This housing holds a shaft bearing on a 12 mm steel wall and must fix the shaft's place, because a gear on that shaft meshes at 85.5 mm centres. Datum: shaft axis, with x along the line of the bolts and z off the wall.
- Bearing: insert with a cylindrical outer ring, 62 × 19, its middle at z = 16.5
- Wall threads: two M14, 117 apart
- Gear force on the bearing: up to 8.4 kN
- End stop: a hardened 16 mm pin at (0, 46) passes through the wall into the housing, which steadies its tail. The share that falls on the housing is about 17 kN. The pin must not creep out.
- A gear motor body of 80 diameter stands beside it, centred at (−49, 70) on one side of the vehicle and at (49, 70) on the other.
- The same piece serves at walls with and without the stop pin.
- 800 a year

A stock flanged unit floats on its bolts, so it can't hold a gear centre. This housing is cut from 25 mm S355: outline by laser, then ears, bearing seat and pin holes milled, bored and reamed in one set-up, so they keep their places to each other.

The ears are milled down to 14 mm, and a 74 mm boss stays at full height round the seat. The seat is bored to 62 M7 against a shoulder at z = 7. The bolt holes are 15.5 mm, loose on purpose: two reamed 6 mm dowel holes do the locating. Where the stop pin is fitted, it replaces one dowel.

A third ear, 26 mm wide, takes the pin. The 17 kN on 16 × 14 mm is about 75 MPa. An M6 set screw through the ear's end locks the pin. The ear clears the gear motor by 1.6 mm, so it can hardly be wider.

CAD program (build123d, mm):

```python
"""Pinned housing. Its seat and its pin holes come from one set-up, so it sets the gears' centre distance."""

import math
from collections import namedtuple
from build123d import *

STOP_PIN_D = 16
STOP_PIN_R = 46
DOWEL_D = 6
UNIT_DOWELS = [(-43.5, 15), (43.5, 15)]
BOSS_D, BOSS_LIP_D, PIN_EAR_W, EAR_FILLET, EAR_HOLE = 74, 55, 26, 6, 15.5  # of this housing
THREAD_PITCH = {3: 0.5, 4: 0.7, 5: 0.8, 6: 1, 8: 1.25, 10: 1.5, 14: 2}
CLEARANCE = {3: 3.4, 4: 4.5, 5: 5.5, 6: 6.6, 8: 9, 10: 11}
Unit = namedtuple("Unit", "length width bolts hub middle bore seat inner short outer rim")
UCFL206 = Unit(148, 80, 117, 31, 18, 30, 62, 38.1, 15.9, 19, 39.7)
UCS206 = UCFL206._replace(hub=25, middle=16.5)  # the same insert with a cylindrical outer ring, in a housing from 25 plate
UNIT_FLANGE = 14  # held by M14 bolts; their 11 of thread in the wall strip at 100 kN, the bolt yields at 74
LEAD_IN = 0.5
DOWN = (0, 0, -1)
ON = (Align.CENTER, Align.CENTER, Align.MIN)
CUT = Mode.SUBTRACT


def polar(radius, angle):
    return Vector(radius * math.cos(math.radians(angle)), radius * math.sin(math.radians(angle)))


def circle_of(pcd, count, start=0, centre=(0, 0)):
    return [tuple(Vector(centre) + polar(pcd / 2, start + k * 360 / count))[:2] for k in range(count)]


def half_section(points):
    """The closed outline (radius, z) of a round piece."""
    with BuildSketch(Plane.XZ) as section:
        with BuildLine():
            Polyline(*points, close=True)
        make_face()
    return section.sketch


Holes = namedtuple("Holes", "kind d points depth way", defaults=[DOWN])


def through(kind, d, points, thickness):
    return Holes(kind, d, [(x, y, thickness) for x, y in points], thickness)


def drill_depth(holes):
    """A blind thread is drilled three pitches deeper."""
    return holes.depth + 3 * THREAD_PITCH[holes.d]


def hole_shapes(*sets):
    shapes = []
    for holes in sets:
        r, deep = holes.d / 2, holes.depth
        wall = [(r, 0), (r, -deep)]
        if holes.kind == "blind tap":
            core = r - THREAD_PITCH[holes.d] / 2
            wall += [(core, -deep), (core, -drill_depth(holes))]
        elif holes.kind == "sunk":
            head, r = 1.12 * holes.d, CLEARANCE[holes.d] / 2
            wall = [(head, 0), (r, r - head), (r, -deep)]
        elif holes.kind == "bore":
            wall = [(r + LEAD_IN, 0), (r, -LEAD_IN), (r, -deep)]
        with BuildPart(mode=Mode.PRIVATE) as shape:
            revolve(half_section([(0, 0), *wall, (0, wall[-1][1])]), Axis.Z)
        shapes += [Plane(point, z_dir=-Vector(holes.way)) * shape.part for point in holes.points]
    return shapes


def set_screw_hole(d, bore, outside, z, angle=90):
    return Holes("tap", d, [(*tuple(polar(outside, angle))[:2], z)], outside - bore / 2 + 1.5, tuple(polar(-1, angle)))


def flange_outline(unit):
    """The oval flange of a two-bolt housing."""
    ear = (unit.length - unit.bolts) / 2
    lean = math.degrees(math.acos((unit.width - 2 * ear) / unit.bolts))
    big, small = polar(unit.width / 2, lean), polar(ear, lean) + Vector(unit.bolts / 2, 0)
    with BuildSketch() as outline:
        Circle(unit.width / 2)
        with GridLocations(unit.bolts, 0, 2, 1):
            Circle(ear)
        Polygon(*[(a * p.X, b * p.Y) for a, b, pair in ((1, 1, (small, big)), (-1, 1, (big, small)), (-1, -1, (small, big)),
                                                        (1, -1, (big, small))) for p in pair], align=None)
    return outline.sketch


def pinned_housing_outline():
    """A third ear takes the tail of the stop pin."""
    with BuildSketch() as outline:
        add(flange_outline(UCS206))
        with Locations((0, STOP_PIN_R / 2)):
            SlotCenterToCenter(STOP_PIN_R, PIN_EAR_W, rotation=90)
        fillet(outline.vertices().filter_by(lambda v: abs(abs(v.X) - PIN_EAR_W / 2) < 0.01 and 0 < v.Y < UCS206.width / 2), EAR_FILLET)
    return outline.sketch


INSERT_SEAT_D, INSERT_Z = UCS206.seat - 0.01, UCS206.middle - UCS206.outer / 2  # M7
PINNED_HOUSING_HOLES = [through("drill", EAR_HOLE, circle_of(UCS206.bolts, 2), UNIT_FLANGE), through("ream", DOWEL_D, UNIT_DOWELS, UNIT_FLANGE),
                        through("ream", STOP_PIN_D, [(0, STOP_PIN_R)], UNIT_FLANGE),
                        Holes("bore", INSERT_SEAT_D, [(0, 0, UCS206.hub)], UCS206.hub - INSERT_Z)]
STOP_PIN_SCREW = set_screw_hole(6, 2 * STOP_PIN_R + STOP_PIN_D, STOP_PIN_R + PIN_EAR_W / 2, UNIT_FLANGE / 2)

with BuildPart() as housing:
    extrude(pinned_housing_outline(), UNIT_FLANGE)
    Cylinder(BOSS_D / 2, UCS206.hub, align=ON)
    Cylinder(BOSS_LIP_D / 2, UCS206.hub, align=ON, mode=CUT)
    add(hole_shapes(*PINNED_HOUSING_HOLES, STOP_PIN_SCREW), mode=CUT)

result = housing.part
```
